- Job: main frame and lower half of the sealed electronics box of an 8.3 kg robotic mower, IP45.
- Datum: ground under the middle of the drive axle; x to the tail.
- Drive units: 42 mm round, axis 105.5 high, seats at y ±127, four screws on 54 x 42, reaching in to y ±30.
- Cutting unit, from below: slides 30 mm on two 8 mm rods at x 100, y ±40. At the top its housing, 59 mm round at x 128, reaches z 137.5. A 42 mm cam turns on an 8 mm spindle at x 66, which goes on up through the box to the lid, in a plain bush for a 10 mm seat and an O-ring.
- Lid: underside at z 157.8, on a 4 mm foam cord.
- Battery: 72 x 98 x 24 at x -70.
- Main board: underside at z 157, holes at x 54 and 164, y ±50.
- Two loop boards: underside at z 92, holes at x -122 and x 216, y ±24.
- Lift switch: upright barrel 6 x 25 at x 235, y -28, standing at z 124.
- Breather and service socket: 12 mm holes in the floor at x -15, y ±11.
- Stop switch: 12 mm hole at x 272, y 22, its flange at z 155.
- Leads: grommets in 24 x 9 holes, for the blade motor at x 188, y 30 in the well's roof, for the tail at y 0, z 134 in the tail wall. The tail lead also passes a 14 mm hole at x 271, y 0.
- Shell posts (M4): x -107, y ±94 and x 270, y ±52, standing at z 155.
- Tail skirt: screws at x 165, y ±116 and x 238, y ±99, under z 152.
- Load: 230 N sideways on the cutting unit's guard against a root. At the lowest cut the guard's edge is at z 20.
- 60,000 a year.

The box has to stay dry while a cutting unit moves through its middle. I mould a tub with 4 mm walls and push a well up into its floor, 159 x 106 mm in plan with its roof at z 140. The unit slides in the well, outside the sealed space. PP-GF30 takes up hardly any water, and the glass gives a frame its stiffness.

The side load reaches the tub through the two rods, about 115 N each when the guard runs straight into the root. They are pressed into blind bosses on the well's roof, and five gussets round each boss spread the load into the roof and walls. The lever counts for more than the force: at the lowest cut the guard's edge is 118 mm under the bosses' mouths, so each boss also takes 115 N x 118 mm, about 13.6 Nm. Over the rod's 15.2 mm seat that presses the bore's mouth with some 48 MPa. PP-GF30 with coupled glass bears about 80 MPa for a short time, so the bores hold such a straight hit.

The drive units enter from outside, so each side wall has a round pad at y ±127 for a face seal. Slides in the mould form these pads.

The cord's groove has its floor at z 155. With the lid at 157.8, the 4 mm cord is squeezed by 30%. Thirteen lugs take the lid's screws, at most 110 mm apart. Boards and battery strap get bosses moulded in place.

The model, in build123d:

```python
"""Lower chassis."""

import math
from functools import cache
from build123d import *

WALL = 3
DRAFT = 1
LEAST_DRAFT = 0.6
COVE = WALL / 2
ROOT = WALL / 4
PILOT, CLEAR, BOSS = 3.4, 4.6, 9         # for 4.2 thread-forming screws
PILOT_S = 2.3
BOSS_S = 6.4
TIGHT = 0.08
BUSH_SEAT = 10                           # H7, as the plain bushes ask
SIDES = (-1, 1)
WHEEL_R = 105.5
PAD_Y = 127
FLANGE_PITCH = (54, 42)
GEAR_D = 42
LIFT_SWITCH = (235, -28, 124)
REED_D = 6
REED_L = 25
DISC_X = 128
GUIDE_X = -28
GUIDE_Y = 40
GUIDE_TOP = 153
GUIDE_D = 8
GUIDE_GUSSETS = [(0, 32), (45, 18), (135, 18), (180, 32), (270, 25)]   # round the boss of the right rod: direction and length
SLEEVE_TOP = 137.5
CAM_X = 66
SPINDLE_D = 8
TUB = [(-143, 44), (-50, 111), (48, 111), (243, 69)]   # outline at the rim, one side
TUB_WALL = 4
TUB_LOW = 76
FLANGE_Z = 152
LID_Z = 157.8
FLOOR_Z, RIM_Z = TUB_LOW + TUB_WALL, FLANGE_Z + WALL
CORD_OUT = 1.5
POCKET_X, POCKET_Y, POCKET_Z = (41, 200), 53, 140
EARS = [(-154, 0)] + [(x, s * y) for x, y in [(-135, 63), (-42, 122), (42, 122), (125, 106), (208, 88), (254, 28)] for s in SIDES]
POSTS = [(x, s * y) for x, y in [(-107, 94), (270, 52)] for s in SIDES]
SKIRT_SCREWS = [(x, s * y) for x, y in [(165, 116), (238, 99)] for s in SIDES]
BATTERY_X, BATTERY, STRAP_Y = -70, (72, 98, 24), 57
STRAP_Z = FLOOR_Z + BATTERY[2] + 2       # squeezes the 3 mm pad by a third
MAIN_AT = (102, 0, 157)
MAIN_HOLES = [(x, y) for x in (-48, 62) for y in (-50, 50)]
LOOP_XS = (-122, 216)
LOOP_Z = 92
LOOP_HOLES = [(0, -24), (0, 24)]
GROMMET_HOLE = (24, 9)
GROMMET_SEAT = 8.3
MOTOR_GROMMET = (188, 30)
TAIL_GROMMET_Z = 134
BREATHER_AT = (-15, 11)
SERVICE_AT = (-15, -11)
LEAD_HOLE = (271, 0)
SWITCH_AT = (272, 22)


def tan(degrees):
    return math.tan(math.radians(degrees))


def pin(d, z0, z1, at=(0, 0)):
    return Solid.make_cylinder(d / 2, abs(z1 - z0), Plane((*at, min(z0, z1))))


def cone(d, z0, z1, at=(0, 0), draft=DRAFT):
    """A round boss, d across at z0, that narrows toward z1."""
    way = Plane((*at, z0), z_dir=(0, 0, 1 if z1 > z0 else -1))
    return Solid.make_cone(d / 2, d / 2 - abs(z1 - z0) * tan(draft), abs(z1 - z0), way)


def outline(points, r=0):
    """A flat face with these corners, rounded by r."""
    face = Face(Wire.make_polygon([(x, y, 0) for x, y in points]))
    face = face if face.normal_at().Z > 0 else Face(Wire.make_polygon([(x, y, 0) for x, y in points[::-1]]))
    return face.fillet_2d(r, face.vertices()) if r else face


def oblong(xs, ys, r=0):
    return outline([(xs[0], ys[0]), (xs[1], ys[0]), (xs[1], ys[1]), (xs[0], ys[1])], r)


def grown(face, by):
    return Face(face.outer_wire().offset_2d(by)) if by else face


def prism(face, z0, z1, draft=0):
    """The face at z0, drawn to z1; with draft it narrows on the way."""
    face = face if face.normal_at().Z > 0 else -face
    rise = Vector(0, 0, abs(z1 - z0))
    solid = Solid.extrude_taper(face, rise, draft) if draft else Solid.extrude(face, rise)
    return (solid if (z1 > z0) == (solid.center().Z > 0) else solid.mirror(Plane.XY)).translate((0, 0, z0))


def rib(a, b, t, z0, z1, draft=0.6):
    """A drafted wall, t thick at z0, from a to b in plan."""
    a, b = Vector(a), Vector(b)
    side = (b - a).normalized().cross(Vector(0, 0, t / 2))
    return prism(outline([(p.X, p.Y) for p in (a + side, b + side, b - side, a - side)]), z0, z1, draft)


def rounded(solid, end, r):
    """The solid with the rim of its lower (0) or upper (-1) end rounded."""
    return solid.fillet(r, solid.faces().sort_by(Axis.Z)[end].edges())


def turned(points):
    """A solid of revolution about z from (radius, height) corners."""
    return Solid.revolve(Face(Wire.make_polygon([(r, 0, z) for r, z in points])), 360, Axis.Z)


def side_face(runs):
    """A face in the side view (x, z) from runs of points: straight with two, smooth with more."""
    runs = [[Vector(x, 0, z) for x, z in run] for run in runs]
    edges = [Edge.make_line(*run) if len(run) == 2 else Edge.make_spline(run) for run in runs]
    edges += [Edge.make_line(a[-1], b[0]) for a, b in zip(runs, runs[1:] + runs[:1]) if (a[-1] - b[0]).length > 1e-6]
    return Face(Wire(edges))


def across(face, y0, y1):
    return Solid.extrude(face.translate((0, y0, 0)), (0, y1 - y0, 0))


def both(shape):
    return [shape, shape.mirror(Plane.XZ)]


def tub_plan(out=0.0):
    return grown(outline(TUB + [(x, -y) for x, y in TUB[::-1]], 14), out)


def on_side(s, shape):
    """A shape built along z, turned so that z points out of the mower's side s, about the drive axle."""
    return Location((0, 0, WHEEL_R), (-90 * s, 0, 0)) * shape


FLANGE_SCREWS = [(a * FLANGE_PITCH[0] / 2, b * FLANGE_PITCH[1] / 2) for a in SIDES for b in SIDES]
TAIL_WALL = TUB[-1][0]
TAIL_GROMMET_X = TAIL_WALL - TUB_WALL - 0.6 + GROMMET_SEAT


def ear_tabs(z0, z1):
    inner = lambda x, y: min((e.closest_points(Vertex(x, y, 0))[0] for e in tub_plan(1).edges()), key=lambda p: (p - Vector(x, y)).length)
    return [prism(stadium(at, inner(*at), 12 if at in EARS else 22), z0, z1) for at in EARS + POSTS[:2] + SKIRT_SCREWS]


def stadium(a, b, width):
    """A lug, round about a and square at b."""
    a, b = Vector(*a), Vector(*b)
    way = (a - b).normalized() * width / 2
    side = way.cross(Vector(0, 0, 1))
    return Face(Wire([Edge.make_three_point_arc(a + side, a + way, a - side), *Wire.make_polygon([a - side, b - side, b + side, a + side], close=False).edges()]))


def grommet_plan(out=0.0):
    """The hole for a grommet, which passes a plug of eight poles."""
    x, y = (size / 2 + out for size in GROMMET_HOLE)
    return oblong((-x, x), (-y, y), y - 0.5)


def grommet_hole(seat, more=0.0):
    """Along z, from the face at z = seat on which the grommet's flange lies."""
    return prism(grommet_plan(0.06 + more), seat + 1, seat - GROMMET_SEAT - 1.5, LEAST_DRAFT)


ROOF_GROMMET, TAIL_GROMMET = Pos(*MOTOR_GROMMET) * Rot(0, 0, 90), Plane.YZ.location * Pos(0, TAIL_GROMMET_Z)


def tub_room(wall):
    return rounded(prism(tub_plan(-wall), FLANGE_Z + 8 * bool(wall), TUB_LOW + wall, 1.2), 0, COVE + TUB_WALL - wall)


def pocket_room(wall):
    """The well under the tub in which the cutting unit moves."""
    plan = oblong((POCKET_X[0] - wall, POCKET_X[1] + wall), (-POCKET_Y - wall, POCKET_Y + wall), 16 + wall)
    return rounded(prism(plan, TUB_LOW - 1 + wall * 0.8, POCKET_Z + wall, 1), -1, COVE + wall)


def guide_gusset(length):
    """Stands on the well's roof, and falls from a guide rod's boss along +x."""
    root, top = POCKET_Z + 1, GUIDE_TOP + 1
    slope = side_face([[(0, root), (length, root)], [(length, POCKET_Z + WALL + 1), (6, top)], [(6, top), (0, top)]])
    return rib((0, 0), (length, 0), 2.4, root, top) & across(slope, -2, 2)


@cache
def make_lower_chassis():
    floor, roof = FLOOR_Z, POCKET_Z + WALL
    with BuildPart() as tub:
        add(tub_room(0))
        add(prism(tub_plan(CORD_OUT + 4.5), FLANGE_Z, LID_Z))
        fillet(tub.faces().filter_by_position(Axis.Z, FLANGE_Z - 0.1, FLANGE_Z + 0.1)[0].inner_wires()[0].edges(), COVE)
        add(ear_tabs(FLANGE_Z, RIM_Z) + [prism(oblong((TAIL_WALL - 6, POSTS[2][0] + 12), (-64, 64), 11), FLANGE_Z, RIM_Z)])
        # pads and screw bosses for the drive units, boss for the tail lead
        for s in SIDES:
            add(on_side(s, cone(52.7, TUB[1][1] - 7, PAD_Y, draft=0.6)))
            add([on_side(s, cone(BOSS + 0.4, TUB[1][1] - 7, PAD_Y, at)) for at in FLANGE_SCREWS])
        add(TAIL_GROMMET * prism(grommet_plan(2.7), TAIL_WALL - 2, TAIL_GROMMET_X, DRAFT))
        add(tub_room(TUB_WALL), mode=Mode.SUBTRACT)
        add(rounded(prism(tub_plan(CORD_OUT + 2.15), RIM_Z, LID_Z + 1) - prism(tub_plan(CORD_OUT - 2.15), RIM_Z - 1, LID_Z + 2), 0, ROOT), mode=Mode.SUBTRACT)  # groove for the cord
        add([cone(BOSS + 0.4, RIM_Z - 1, LID_Z, at) for at in EARS] + [cone(BOSS + 0.4, FLANGE_Z + 1, 141, at) for at in EARS])
        add([pin(PILOT, 140, 160, at) for at in EARS] + [pin(CLEAR, 150, 160, at) for at in POSTS + SKIRT_SCREWS] + [pin(14, 150, 160, LEAD_HOLE), pin(12, 150, 160, SWITCH_AT)], mode=Mode.SUBTRACT)
        for s in SIDES:
            add([on_side(s, turned([(0, 100), (GEAR_D / 2 + 0.15, 100), (GEAR_D / 2 + 0.45, PAD_Y - 0.5), (GEAR_D / 2 + 1.45, PAD_Y + 0.5), (0, PAD_Y + 0.5)]))] + [on_side(s, pin(PILOT, TUB[1][1] - 0.5, PAD_Y + 1, at)) for at in FLANGE_SCREWS], mode=Mode.SUBTRACT)
        add(TAIL_GROMMET * grommet_hole(TAIL_GROMMET_X), mode=Mode.SUBTRACT)
        # the well, with seats for guide rods, spindle bush and grommet
        add(pocket_room(WALL))
        fillet(tub.edges(Select.NEW), COVE)
        add(pocket_room(0), mode=Mode.SUBTRACT)
        rods = [(DISC_X + GUIDE_X, s * GUIDE_Y) for s in SIDES]
        add([cone(14, POCKET_Z + 1, SLEEVE_TOP + 0.3, at) for at in rods] + [cone(14, roof - 1, GUIDE_TOP + 2.5, at) for at in rods])
        fillet(tub.edges(Select.NEW), ROOT)
        # gussets carry the rods into the well's walls when the guard runs against a stone or root
        add([gusset for way, length in GUIDE_GUSSETS for gusset in both(guide_gusset(length).rotate(Axis.Z, way).translate(rods[1]))])
        fillet(tub.edges(Select.NEW), ROOT)
        add([cone(16, roof - 1, roof + 4.5, (CAM_X, 0)), ROOF_GROMMET * prism(grommet_plan(2.7), POCKET_Z + 1, roof - GROMMET_SEAT, DRAFT)])
        add([pin(GUIDE_D - TIGHT, 120, GUIDE_TOP, at) for at in rods] + [pin(BUSH_SEAT, 130, POCKET_Z + 6, (CAM_X, 0)), pin(SPINDLE_D + 0.5, 130, 150, (CAM_X, 0)), ROOF_GROMMET * grommet_hole(roof)], mode=Mode.SUBTRACT)
        # the lift switch's slit sleeve, which grips only its lower end; its post is cored from below
        (x, y, seat), top = LIFT_SWITCH, LIFT_SWITCH[2] + REED_L
        add(cone(11.8, floor - 1, top, (x, y), LEAST_DRAFT))
        add([pin(REED_D - TIGHT, seat, top, (x, y)), cone(REED_D + 0.5, top, seat + 3, (x, y), LEAST_DRAFT), cone(7, TUB_LOW, seat - 3, (x, y), LEAST_DRAFT), rib((x, y), (x - 8, y), 3.4, top, seat)], mode=Mode.SUBTRACT)
        # seats of the boards and the battery
        mains = [(MAIN_AT[0] + x, y) for x, y in MAIN_HOLES]
        loops = [(x, y) for x in LOOP_XS for _, y in LOOP_HOLES]
        straps = [(BATTERY_X, s * STRAP_Y) for s in SIDES]
        add([cone(BOSS_S + 0.3, roof - 2, MAIN_AT[2], at) for at in mains])
        add([cone(BOSS_S + 0.3, floor - 1, LOOP_Z, at) for at in loops] + [cone(BOSS + 0.6, floor - 1, STRAP_Z, at) for at in straps])
        fillet(tub.edges(Select.NEW), ROOT)
        add([pin(PILOT_S, roof, 160, at) for at in mains] + [pin(PILOT_S, floor, 100, at) for at in loops] + [pin(PILOT, floor, 110, at) for at in straps], mode=Mode.SUBTRACT)
        dx, dy = BATTERY[0] / 2 + 1.3, BATTERY[1] / 2 + 1.3
        add([rib((BATTERY_X + s * dx, -30), (BATTERY_X + s * dx, 30), 2.2, floor - 0.5, floor + 9) for s in SIDES] + [rib((BATTERY_X + 10, s * dy), (BATTERY_X + 30, s * dy), 2.2, floor - 0.5, floor + 9) for s in SIDES])
        add([pin(12, 70, 85, at) for at in (BREATHER_AT, SERVICE_AT)], mode=Mode.SUBTRACT)
    return tub.part


result = make_lower_chassis()
```
